A steel disc carries a chopping board and turns at 8 rpm, 9 mm above a fixed deck. Cleavers strike near its rim on one side. Your part sits on the deck and backs the disc there, so that the spindle is spared.

Take the disc's axis as datum. The heels of the two cleavers come down at about (232,-8) and (198,110) mm. Two M6 countersunk screws from above are at (190,0) and (190,80). The disc's underside is flat out to a radius of 250 mm. Packing of about 0.8 mm goes under your part, and 0.2 mm must stay free above it.

The worst blow, on a bone, presses it with roughly 2.9 kN. It gets wet, and no grease is allowed. One per machine, 200 machines a year.

Steel rubs on this part in water without grease, so it is acetal, which slides dry. The height left is 9 - 0.2 - 0.8 = 8 mm, a plain sheet thickness that the laser can cut.

The outline is a slot shape, 160 mm long and 40 mm wide, centred on the screws. It reaches from y -40 to 120 and so spans both striking lines. Its farthest point is 235 mm from the axis, within the flat of the disc. The area is about 5,700 mm², so 2.9 kN presses with only 0.5 MPa.

The screw holes are countersunk deeply enough to put the heads 1 mm under the surface. The pad can wear by that much before the disc would touch steel.

The part in CadQuery (millimetres):

```python
"""Anvil pad. Backs the disc under a blow, and runs dry.

The origin is on the underside, midway between the screws: at (190, 40) from the disc's axis. z is up.
"""

import cadquery as cq

SIDES = (-1, 1)
CLEAR = {4: 4.5, 5: 5.5, 6: 6.6, 8: 9, 10: 11, 14: 15.5}            # ISO 273 clearance holes
ANVIL_SIZE = (40, 160)
ANVIL_T = 8
ANVIL_SCREW_PITCH = 80
ANVIL_SINK = 1
COUNTERSINK_D = {6: 13.5, 8: 18}      # ISO 10642


pad = (
    cq.Workplane("XY")
    .slot2D(ANVIL_SIZE[1], ANVIL_SIZE[0], 90)
    .extrude(ANVIL_T)
    .faces(">Z")
    .workplane(origin=(0, 0, ANVIL_T))
    .pushPoints([(0, s * ANVIL_SCREW_PITCH / 2) for s in SIDES])
    .cskHole(CLEAR[6], COUNTERSINK_D[6] + 2 * ANVIL_SINK, 90)
)

result = pad
```
